At the back of a robot's elbow, a small servo motor pokes out through the opening by which it is fitted. A removable end piece has to close that opening. Datum: the centre of the housing's rear face.

- Rear face: 116 mm wide, 111 high, corners of radius 11, rim 7 mm wide.
- Four M5 threads at ±48 across and ±45.5 up, in 14 mm bosses.
- Gasket: 0.8 mm when tightened.
- The motor's axis is 14.4 mm above the datum. Its 60 mm square body stands out 17 mm, and its Ø54 encoder 39 mm.
- Two 5 mm leads leave the motor's underside and turn back into the housing, so they need room to bend.
- Screws must be reachable from behind with a plain hex key.
- Sealed to IP54; 300 a year.

The motor needs a deep cap. At 62 mm outside and with a 5 mm end wall, it leaves about 19 mm behind the encoder. The leads turn in the room below the motor, which is over 30 mm high.

It is sand cast in aluminium A356, open side down over a core, with 1° of draft inside and out and walls of about 6 mm. Only the joint face and the screw holes with their seats are machined.

Screws through the whole depth would be over 62 mm long. Instead, an open flute runs down each corner to a seat 16 mm from the joint. An M5 x 25 screw then reaches about 8 mm into the housing, and the key has a straight way in. Inside, the opening steps in by 16 mm at each corner to leave metal round the screws. The outer rim at the far end is rounded 7 mm.

The model, in FreeCAD:

```python
"""Tail cap. x points ahead, into the housing, and z up; the centre of the housing's rear face lies at (-12, 0, 255.5)."""

import math
import FreeCAD as App
import Part
from FreeCAD import Vector

CLEARANCE = {3: 3.4, 4: 4.5, 5: 5.5, 6: 6.6, 8: 9, 10: 11, 12: 13.5}
GASKET_SET = 0.8


def corners(u0, u1, v0, v1, r=0):
    return [(u, v, r) if r else (u, v) for u, v in ((u0, v0), (u1, v0), (u1, v1), (u0, v1))]


def shifted(points, by):
    return [(u + by[0], v + by[1], *r) for u, v, *r in points]


def centred(size, r=0):
    return corners(-size[0] / 2, size[0] / 2, -size[1] / 2, size[1] / 2, r)


def outline(points, x, inset=0, tight=0):
    """A closed wire across x through square corners (y, z, corner radius), anticlockwise from ahead.

    Corners with a radius below tight, and the walls between two of them, are splines."""
    arcs = []
    for i, (y, z, r) in enumerate(points):
        corner = Vector(x, y, z)
        before = Vector(x, *points[i - 1][:2])
        after = Vector(x, *points[(i + 1) % len(points)][:2])
        a = (corner - before).normalize()
        b = (after - corner).normalize()
        turn = a.cross(b).x  # 1 at an outer corner, -1 at an inner one
        corner = corner + (b - a) * (inset * turn)
        r -= inset * turn
        arcs.append((corner - a * r, corner + (b - a) * (r * (1 - math.sqrt(0.5))), corner + b * r))
    edges = []
    for i, arc in enumerate(arcs):
        wall = Part.LineSegment(arcs[i - 1][2], arc[0])
        bend = Part.Arc(*arc)
        if points[i][2] < tight:
            bend = bend.toBSpline()
            if points[i - 1][2] < tight:
                wall = wall.toBSpline()
        edges += [wall.toShape(), bend.toShape()]
    return Part.Wire(edges)


def pad(points, x, depth, edge=0, taper=0):
    """Extrudes an outline along x; edge rounds the rim of its far end."""
    inset = abs(depth) * math.tan(math.radians(taper))
    tight = edge + inset  # corners that end up narrower than the rim's rounding
    solid = Part.makeLoft([outline(points, x, 0, tight), outline(points, x + depth, inset, tight)], True, True)
    if edge:
        rim = [e for e in solid.Edges if abs(e.CenterOfMass.x - x - depth) < 1e-3]
        rim.sort(key=lambda e: not isinstance(e.Curve, Part.Circle))  # the rounding starts at a wide corner
        solid = solid.makeFillet(edge, rim)
    return solid


ELBOW_HALF = 58
ELBOW_BACK = -12
ELBOW_TOP = 311
TAIL_CAP, TAIL_CAP_BOTTOM, TAIL_CAP_WALL = 62, 200, 5
TAIL_CAP_SCREWS = corners(-48, 48, TAIL_CAP_BOTTOM + 10, ELBOW_TOP - 10)

TAIL_CAP_FACE = ELBOW_BACK - GASKET_SET
TAIL_CAP_GRIP, TAIL_CAP_FLUTE = 16, 6.5  # the screws' heads lie in flutes at its corners


def tail_cap_opening():
    y, z0, z1, post = ELBOW_HALF - TAIL_CAP_WALL - 1, TAIL_CAP_BOTTOM + TAIL_CAP_WALL + 1, ELBOW_TOP - TAIL_CAP_WALL - 1, 16
    half = [(y - post, z0, 3), (y - post, z0 + post, 11), (y, z0 + post, 3), (y, z1 - post, 3), (y - post, z1 - post, 11), (y - post, z1, 3)]
    return [*half, *[(-u, v, r) for u, v, r in half[::-1]]]


def tail_cap_casting():
    wall, end = TAIL_CAP_WALL, TAIL_CAP_FACE - TAIL_CAP
    cap = pad(corners(-ELBOW_HALF, ELBOW_HALF, TAIL_CAP_BOTTOM, ELBOW_TOP, 11), TAIL_CAP_FACE, -TAIL_CAP, 7, 1)
    cap = cap.cut(pad(tail_cap_opening(), TAIL_CAP_FACE + 4, end + wall - TAIL_CAP_FACE - 4, 2, 1))
    for y, z in TAIL_CAP_SCREWS:
        out = (math.copysign(15, y), math.copysign(15, z - (TAIL_CAP_BOTTOM + ELBOW_TOP) / 2))
        flute = shifted(centred([2 * (15 + TAIL_CAP_FLUTE)] * 2, TAIL_CAP_FLUTE), (y + out[0], z + out[1]))
        cap = cap.cut(pad(flute, end - 1, TAIL_CAP - TAIL_CAP_GRIP - 0.5, taper=1))
    return cap


cap = tail_cap_casting()
for y, z in TAIL_CAP_SCREWS:
    head = Vector(TAIL_CAP_FACE - TAIL_CAP, y, z)
    cap = cap.cut(Part.makeCylinder(10 / 2, TAIL_CAP - TAIL_CAP_GRIP, head, Vector(1, 0, 0)))
    cap = cap.cut(Part.makeCylinder(CLEARANCE[5] / 2, TAIL_CAP + 1, head, Vector(1, 0, 0)))

result = cap
Part.show(result)
```
